When someone lifts this underwater vehicle by the box on its back, the hand squeezes the box's thin side walls together with about 110 N. The part sits under the lid, one along each side, and stops the wall's top edge from moving inward. The walls' inner faces are 59 mm apart and the end plates' inner faces 344 mm apart. The lid is flat ABS, removable, and lowered straight down onto the walls with the strips already on it. An antenna module under the lid reaches to 20 mm from the centre line. The box floods with fresh or salt water. Two per boat make ten a year.

All the part has to do is stand beside the wall and pass the squeeze into the lid. A plain sawn strip of ABS does that, and cements to a lid of the same plastic.

The section is 4 mm wide and 5 mm deep. It is set 0.2 mm in from the wall's face, so the lid drops in freely and the wall meets the strip almost at once when gripped. A 1 × 1 mm bevel on the lower outer edge leads the lid in between walls that may have bowed.

The strip is 320 mm long, which leaves 12 mm free at each end. If one strip takes the whole 110 N over a hand's width of about 80 mm, its bond to the lid carries 110 ÷ (4 × 80) = 0.34 MPa in shear. The wall may press as low as 4 mm below the bond, which also tips the strip: 110 × 4 ÷ (80 × 4² ÷ 6) = 2.1 MPa of pull at the bond's outer edge. A sound cemented joint in ABS holds 5 MPa or more, so the cement must cover the strip's full width. At 4 mm wide it also stays more than 5 mm clear of the antenna.

The part in build123d (millimetres):

```python
"""Lid strip."""

from build123d import *

SAIL_L = 350
END_T = 3
LUG_SIDE = 12
LID_STRIP_W, LID_STRIP_T, LID_STRIP_EDGE, LID_STRIP_L = 4, 5, 1, SAIL_L - 2 * (END_T + LUG_SIDE)
LID_STRIP = [(0, 0), (-LID_STRIP_W, 0), (-LID_STRIP_W, -LID_STRIP_T), (-LID_STRIP_EDGE, -LID_STRIP_T), (0, LID_STRIP_EDGE - LID_STRIP_T)]
outline = LID_STRIP
length = LID_STRIP_L

with BuildPart() as bar:
    with BuildSketch(Plane.YZ):
        Polygon(*outline, align=None)
    extrude(amount=length / 2, both=True)

result = bar.part
```
